Back half of a toy robot's head; it also houses the cell. Datum: head axis, y backwards, z from the floor, mm.

- Outside: bowl of revolution, radius 38.9 at its open top (z 96.9), 32.3 at z 73, 18 at z 65.
- Front half: meets at y -3. Its 4 mm bosses enter up to 1.6 at (x ±29.6, z 86.5) and (±12, 70.9); 2 × 6 tapping screws from behind.
- Crown: hooks catch at z 95.3, at both sides and at x ±14 behind; 70 N pull.
- Neck: 13 mm round post at y -1; its flange, 16 square, 1.5 thick, underside z 65.6, slides in from the front.
- Ears: 13.4 × 11.8, on the seam at z 85.8.
- Face guide: 8.4 across, ends at y 7, z 83. The face's stem slides in it, 2 back; the screw head on its end is 7 × 1.8.
- LR03 cell: crosswise at y 19, z 81.5, between 0.3 contacts, 9 square, with 0.9 dimples. Reversed, it must not connect. Its leads are 1.1 thick.
- Door: M2 screw and nut at z 71.4; an O-ring, 3.6 across, keeps the screw in the door.
- Slide switch: holes 15 apart, z 92, seat at y 30.5; its slider moves 3.

100,000 a year.

Nearly everything here enters along y, so I mould the shell in ABS and draw it that way, with 1.5 mm walls. The cell's bay is a pocket sunk from the back, 51 × 11.2 mm. After two contacts, one dimple and a 44.5 mm cell, 5 mm remains for a spring.

The contacts slide into 0.45 mm grooves behind four lips. The lips stand 1.7 mm from the end wall and the dimple 1.2 mm, so the flat end of a reversed cell stops 0.5 mm short. The lips are 6.4 mm apart, and the cell's button passes between them. A rib under the spring keeps the cell from knocking it over.

Four 6.8 mm tubes take the front bosses in sockets and sink the screw heads in wells. Rails hold the neck's flange, and inward lips at the top hold the crown's hooks. Crossed fins carry a socket that steadies the face guide's end. The nut sits in a hexagonal pocket open to the front, where it is out of a child's reach.

The part in build123d (millimetres):

```python
"""Rear shell."""

import math
from functools import cache
from build123d import *

WALL = 1.5
DRAFT, ROUND_DRAFT = 0.6, 0.9
PLAY = 0.1
LEAD, TIP = 0.4, 0.3  # lead-ins: the funnel of a hole and the chamfer of a peg
SCREW_L = 6
PILOT_D, CLEAR_D, BOSS_D, WELL_D, TUBE_D = 1.6, 2.3, 4, 4.4, 6.8
SPIGOT, SHORT = 1.6, 0.2  # a spigot stops that much short where its screw clamps a third piece
FIN = 1.3
ROOT_R = 0.7  # where walls meet
BOWL = [(4, 62.9), (10, 63.4), (18, 65.2), (24, 67.4), (28, 69.6), (32.3, 73.2), (36, 78.3), (38, 85), (38.7, 92), (38.9, 100)]
HEAD_TOP = 96.9
HEAD_SEAM = -3
LIP_X, LIP_Y = 34, 32  # lips that the crown hooks under
LIP_EDGE = [(LIP_X + 0.6, HEAD_SEAM - 1), (LIP_X - 0.8, 21)]  # the lips close in, so that the moulds shut off at an angle
EAR_SCREW = (29.6, 86.5)
YOKE_SCREW = (12, 70.9)
HEAD_SCREWS = [EAR_SCREW, YOKE_SCREW]
FACE_TRAVEL = 2
STEM_Z = 83
STEM_END = 7
GUIDE_D = (9.2, 8.4)
WASHER_HEAD_D, WASHER_HEAD_H = 7, 1.8
FORK_X, FORK_Z, FORK_GAP, FORK_L = 14, 85, 1, 4
SLIDE_Z = 92
SLIDE_Y = 30.5
SLIDE_HOLES = 15
SLIDE_TRAVEL = 3
CELL_L = 44.3
CELL_Y = 19
CELL_Z = 81.5
BAY_L, BAY_H = 51, 11.2
BAY_FLOOR = CELL_Y - BAY_H / 2
CONTACT_T = 0.3
CONTACT_W = 9
CONTACT_TANG = 3
DIMPLE_H = 0.9
GROOVE, LIP_GAP, POLARITY_RIB = 0.45, 6.4, 0.5
CELL_SPRING_D = 4.2
CELL_SPRING_L = BAY_L - 2 * CONTACT_T - DIMPLE_H - CELL_L
DOOR_SCREW_Z = 71.4
DOOR_SEAT = 22.5
KEEPER_ROOM, NUT_SEAT = 18.3, 16.5
EAR_Z, EAR_ROOT, EAR_INNER = 85.8, (13.4, 11.8), 33.3
NECK_Y, NECK_D = -1, 13
NECK_FLANGE, NECK_FLANGE_Z = 16, 65.6


def front_plane(y=0):
    return Plane((0, y, 0), x_dir=(1, 0, 0), z_dir=(0, -1, 0))


def both_sides(half):
    return [*half, *((-x, z) for x, z in reversed(half))]


def outline(points, radius=0, grow=0):
    with BuildSketch() as sketch:
        turn = sum(a[0] * b[1] - a[1] * b[0] for a, b in zip(points, [*points[1:], points[0]]))
        Polygon(*(points if turn > 0 else points[::-1]), align=None)
        if grow:
            offset(amount=grow, kind=Kind.INTERSECTION)
        if radius:
            fillet(sketch.vertices(), radius)
    return sketch.face()


def rect(x0, x1, z0, z1, radius=0):
    return outline([(x0, z0), (x1, z0), (x1, z1), (x0, z1)], radius)


def tapered(face, height, draft):
    solid = Solid.extrude(face, (0, 0, height))
    return solid.draft(solid.faces().sort_by(Axis.Z)[1:-1], Plane.XY, draft) if draft else solid


def drawn(face, y0, y1, draft=DRAFT):
    """An outline (x, z) at y0, drawn along y to y1 and narrowing by the draft."""
    solid = tapered(face, abs(y1 - y0), draft)
    return front_plane(y0) * (solid if y1 < y0 else solid.mirror(Plane.XY))


def raised(face, z0, z1, draft=1):
    """An outline (x, y) at z0, drawn along z to z1 and narrowing by the draft."""
    solid = tapered(face, abs(z1 - z0), draft)
    return Pos(0, 0, z0) * (solid if z1 > z0 else solid.mirror(Plane.XY))


def cone(start, end, d, draft, lead=0):
    """A round of diameter d at its start, which widens towards its end by the draft (or narrows, if that is negative).
    Its start may have a lead-in: positive for the funnel of a hole, negative for the chamfer of a peg."""
    way, slope = Vector(end) - Vector(start), math.tan(math.radians(draft))
    plane, far = Plane(start, z_dir=way), d / 2 + way.length * slope
    if lead:
        return plane * turned([(0, 0), (d / 2 + lead, 0), (d / 2 + abs(lead) * slope, abs(lead)), (far, way.length), (0, way.length)]).solid()
    return Solid.make_cone(d / 2, far, way.length, plane) if draft else Solid.make_cylinder(d / 2, way.length, plane)


def rod(x, z, d, y0, y1, draft=ROUND_DRAFT, lead=0):
    return cone((x, y0, z), (x, y1, z), d, draft, lead)


def pillar(x, y, d, z0, z1, draft=1, lead=0):
    return cone((x, y, z0), (x, y, z1), d, draft, lead)


def boss(x, z, tip, root):
    return rod(x, z, BOSS_D, tip, root, lead=-TIP)


def pilot(x, z, mouth, floor, d=PILOT_D):
    """It runs on to the boss's root, so that no thick lump is left to sink."""
    return rod(x, z, d + 0.06, mouth, floor, -DRAFT, LEAD / 2)


def fins(x, z, reach, root, shoulder, *turns):
    """Fins across a boss, whose ends are a shoulder."""
    return [drawn(Pos(x, z) * Rot(0, 0, turn) * rect(-reach, reach, -FIN / 2, FIN / 2), root, shoulder) for turn in turns]


def flare(face, y, way):
    """The lead-in of a slot whose mouth lies at y."""
    with BuildSketch() as mouth:
        add(face)
        offset(amount=LEAD, kind=Kind.INTERSECTION)
    return drawn(mouth.face(), y, y + way * (LEAD + PLAY), 45)


def block(x0, x1, y0, y1, z0, z1):
    return Solid.make_box(abs(x1 - x0), abs(y1 - y0), abs(z1 - z0), Plane((min(x0, x1), min(y0, y1), min(z0, z1))))


def pair(*shapes):
    return [s for shape in shapes for s in (shape, shape.mirror(Plane.YZ))]


def common(shape, *others):
    with BuildPart() as result:
        add(shape)
        for other in others:
            add(other, mode=Mode.INTERSECT)
    return result.part


def less(shape, *others):
    with BuildPart() as result:
        add(shape)
        add(others, mode=Mode.SUBTRACT)
    return result.part


def inset_curve(points, inset):
    """Points of a curve, moved to its left."""
    spline = Edge.make_spline([Vector(p) for p in points])
    ways = [spline.tangent_at(Vector(p)) for p in points]
    return [(x - inset * way.Y, y + inset * way.X) for (x, y), way in zip(points, ways)]


def oval(top, bottom, half, yaw, fullness=2):
    """The outline of an ear's root."""
    centre, up = (Vector(top) + Vector(bottom)) / 2, (Vector(top) - Vector(bottom)) / 2
    side = Vector(0, 1, 0).rotate(Axis.Z, -yaw)
    side = (side - up.normalized() * side.dot(up.normalized())).normalized() * half
    turns = [(math.cos(k * math.pi / 8), math.sin(k * math.pi / 8)) for k in range(5)]
    reach = [(abs(c) ** fullness + abs(s) ** fullness) ** (-1 / fullness) for c, s in turns]
    quarters = ((side, up), (up, -side), (-side, -up), (-up, side))
    return Wire([Edge.make_spline([centre + (a * c + b * s) * r for (c, s), r in zip(turns, reach)], [b, -a]) for a, b in quarters])


def turned(points, axis=Axis.Z):
    """An outline in the plane XZ, revolved."""
    with BuildPart() as body:
        revolve(Plane.XZ * outline(points), axis)
    return body.part


def screw_tube(x, z, y, end, d=TUBE_D):
    """The rear half of a screwed joint: a tube that takes the front boss's spigot, and the holes through it."""
    seat = y + SPIGOT + WALL
    holes = [rod(x, z, BOSS_D + 3 * PLAY, y, y + SPIGOT, -2, LEAD), rod(x, z, CLEAR_D, y, seat + 1, 0), rod(x, z, d - TUBE_D + WELL_D, seat, end + 2)]
    return rod(x, z, d, y, end), holes


def revolved(points, seam):
    """A bowl through these points, closed above and below."""
    with BuildPart() as body:
        with BuildSketch(Plane.XZ.rotated((0, 0, seam))):
            with BuildLine():
                Spline(*points)
                Polyline(points[-1], (0, points[-1][1]), (0, points[0][1]), points[0])
            make_face()
        revolve(axis=Axis.Z)
    return body.part


@cache
def bowl(inset=0, seam=-90):
    return revolved(inset_curve(BOWL, inset), seam)


def head_half(end):
    return drawn(rect(-45, 45, 55, HEAD_TOP), HEAD_SEAM, end)


def ear_root(wider=0, higher=0):
    (width, height), x = EAR_ROOT, EAR_INNER
    return oval((x, HEAD_SEAM, EAR_Z + height / 2 + higher), (x, HEAD_SEAM, EAR_Z - height / 2 - higher), width / 2 + wider, 0, 2.6)


def ear_holes():
    return pair(Solid.extrude(Face(ear_root(PLAY, PLAY)), (15, 0, 0)))


def neck_hole(seam, z0, z1, way, d=NECK_D):
    """The neck's hole in the shell that lies on that side of a seam: round, and open straight towards the seam."""
    r, y = d / 2 + PLAY, NECK_Y
    hole = pillar(0, y, 2 * r, z0, z1, 0)
    if (y - seam) * way > 0:
        hole = hole.fuse(raised(outline(both_sides([(r + 0.2, seam - 2 * way), (r - 0.01, y + 0.2 * way)])), z0, z1, 0))
    return hole


def bay_outline(grow=0):
    return rect(-BAY_L / 2 - grow, BAY_L / 2 + grow, CELL_Z - BAY_H / 2 - grow, CELL_Z + BAY_H / 2 + grow, ROOT_R + PLAY + max(grow, 0))


def bay_room(shrink=0):
    """The cell's bay, open to the back, and the pocket for the door's screw, which also opens downwards."""
    end = 42
    widen = (end - BAY_FLOOR) * math.tan(math.radians(DRAFT))
    tab = rect(-3.9 + shrink, 3.9 - shrink, DOOR_SCREW_Z - 8, CELL_Z, 2.5)
    bay = drawn(bay_outline(widen - shrink), end, BAY_FLOOR)
    return [bay if shrink else bay.fillet(ROOT_R, bay.faces().sort_by(Axis.Y)[0].edges()), drawn(tab, end, DOOR_SEAT)]


def contact_groove():
    reach = 16
    grow, half = reach * math.tan(math.radians(DRAFT)), CONTACT_W / 2 + PLAY
    return drawn(rect(BAY_L / 2 - GROOVE - grow, BAY_L / 2 + grow, CELL_Z - half - grow, CELL_Z + half + grow), BAY_FLOOR + reach, BAY_FLOOR)


def tang_slot():
    """It widens towards the floor's back, to clear the tang's bend."""
    wide = WALL * math.tan(math.radians(5))
    return drawn(rect(BAY_L / 2 - 1.05 - wide, BAY_L / 2 + wide, CELL_Z - CONTACT_TANG / 2 - wide, CELL_Z + CONTACT_TANG / 2 + wide), BAY_FLOOR - WALL, BAY_FLOOR, 5)


def knob_slot():
    return drawn(rect(-SLIDE_TRAVEL - 0.5, SLIDE_TRAVEL + 0.5, SLIDE_Z - 1.9, SLIDE_Z + 1.9, 0.5), 42, 35)


def nut_pocket():
    corner = 2 / math.cos(math.radians(30)) - 0.05  # ISO 4032 M2, 4 across flats
    hexagon = outline([(corner * math.cos(k * math.pi / 3), DOOR_SCREW_Z + corner * math.sin(k * math.pi / 3)) for k in range(6)])
    return [drawn(hexagon, NUT_SEAT - 2.5, NUT_SEAT, 0), flare(hexagon, NUT_SEAT - 2 - PLAY / 2, 1)]


inside, bay_front = common(bowl(WALL / 2), block(-50, 50, -20, 50, 50, HEAD_TOP - 0.5)), BAY_FLOOR - WALL
with BuildPart() as shell:
    add(common(bowl(), head_half(45)))
    add(bowl(WALL), mode=Mode.SUBTRACT)
    # Cell bay, rounded into the bowl along its roof
    add(common(drawn(bay_outline(WALL + 0.3), 42, bay_front), inside))
    roof = shell.faces().sort_by_distance((0, CELL_Y, CELL_Z + BAY_H / 2 + WALL))[0]
    fillet(roof.edges().sort_by(Axis.Y)[-1], ROOT_R)
    # Lips for the crown's hooks
    lip = less(drawn(rect(LIP_X - 1, 42, HEAD_TOP - WALL - 0.1, HEAD_TOP + 1), 20, HEAD_SEAM), raised(outline(both_sides(LIP_EDGE)), 90, 100, 0))
    add(pair(common(lip, bowl(WALL / 2), head_half(45))))
    add(common(block(-25, 25, LIP_Y, 45, HEAD_TOP - WALL, HEAD_TOP), bowl(WALL / 2), head_half(45)))
    # Rails for the neck's flange
    half, top, mouth = NECK_FLANGE / 2 + PLAY, NECK_FLANGE_Z + WALL + PLAY, HEAD_SEAM + SHORT
    slot = rect(-half - 0.1, half + 0.1, NECK_FLANGE_Z - 0.1, top + 0.05)
    add(common(drawn(rect(-half - 1.6, half + 1.6, 62, top + 1.6), 22, mouth), inside))
    add([drawn(slot, HEAD_SEAM, NECK_Y + half), flare(slot, mouth - PLAY / 2, 1), drawn(rect(2 - half, half - 2, NECK_FLANGE_Z + PLAY, top - PLAY), NECK_Y, NUT_SEAT - 4)], mode=Mode.SUBTRACT)
    # Tower for the door's nut, bosses for the power switch, screw tubes
    for half, root, end in ((5.3, 42, DOOR_SEAT - WALL), (3.7, DOOR_SEAT, NUT_SEAT - 2)):
        add(common(drawn(rect(-half, half, DOOR_SCREW_Z - 5.2, CELL_Z, half / 3), root, end), inside))
    add(pair(common(boss(SLIDE_HOLES / 2, SLIDE_Z, SLIDE_Y, 42), inside)))
    tubes = [screw_tube(x, z, HEAD_SEAM, 40) for x, z in HEAD_SCREWS]
    add(pair(*(common(tube, inside) for tube, _ in tubes)))
    x, z = YOKE_SCREW
    add(pair(common(drawn(rect(x - 3.5, x + 3.5, z + 0.5, CELL_Z), 32, bay_front + 0.3), inside)))
    # Four fins steady the end of the face's guide, and back the stem under a hard poke
    add(fins(0, STEM_Z, GUIDE_D[1] / 2 + 2.6, bay_front + PLAY, STEM_END - 4, 45, -45))
    add(rod(0, STEM_Z, GUIDE_D[1] + 3 * PLAY, STEM_END - 4, STEM_END + 1.5 * PLAY, -ROUND_DRAFT, 2 * LEAD), mode=Mode.SUBTRACT)
    add(rod(0, STEM_Z, WASHER_HEAD_D + 0.6, STEM_END, STEM_END + WASHER_HEAD_H + FACE_TRAVEL + PLAY, -ROUND_DRAFT), mode=Mode.SUBTRACT)
    # Two forks grip the cell's leads
    for way in (1, -1):
        prong = drawn(rect(FORK_X - 1.5, FORK_X + 1.5, *sorted(FORK_Z + way * (FORK_GAP / 2 + t) for t in (0, FIN))), bay_front + PLAY, bay_front - FORK_L)
        add(pair(prong.chamfer(TIP, None, prong.edges().group_by(Axis.Y)[0])))
    add(bay_room(), mode=Mode.SUBTRACT)
    for _, holes in tubes:
        add(pair(*holes), mode=Mode.SUBTRACT)
    # The contacts slide into grooves behind four lips, which also carry the door and keep a reversed cell off the plus plate
    for way in (1, -1):
        lip = rect(BAY_L / 2 - CONTACT_T - DIMPLE_H - POLARITY_RIB, BAY_L / 2 + 1, *sorted(CELL_Z + way * h / 2 for h in (LIP_GAP - 0.1, BAY_H + 1.8)))
        add(pair(common(drawn(lip, BAY_FLOOR - 0.5, 30), bowl(WALL))))
    add(pair(contact_groove(), tang_slot(), pilot(SLIDE_HOLES / 2, SLIDE_Z, SLIDE_Y, SLIDE_Y + SCREW_L + SHORT)), mode=Mode.SUBTRACT)
    # A rib under the spring keeps the cell from knocking it over
    add(drawn(rect(1.5 - BAY_L / 2, CELL_SPRING_L - 1 - BAY_L / 2, CELL_Z - WALL / 2, CELL_Z + WALL / 2), BAY_FLOOR, CELL_Y - CELL_SPRING_D / 2 - PLAY))
    add(drawn(rect(-2.2, 2.2, CELL_Z, CELL_Z + BAY_H / 2 + 0.9), 42, 35), mode=Mode.SUBTRACT)  # clears the door's gate mark
    add([knob_slot(), *nut_pocket(), rod(0, DOOR_SCREW_Z, CLEAR_D, NUT_SEAT - 1, KEEPER_ROOM + 1, 0), rod(0, DOOR_SCREW_Z, 4.2, KEEPER_ROOM, DOOR_SEAT + 1)], mode=Mode.SUBTRACT)
    add([*ear_holes(), neck_hole(HEAD_SEAM, 60, NECK_FLANGE_Z + 0.5, 1)], mode=Mode.SUBTRACT)

result = shell.part
```
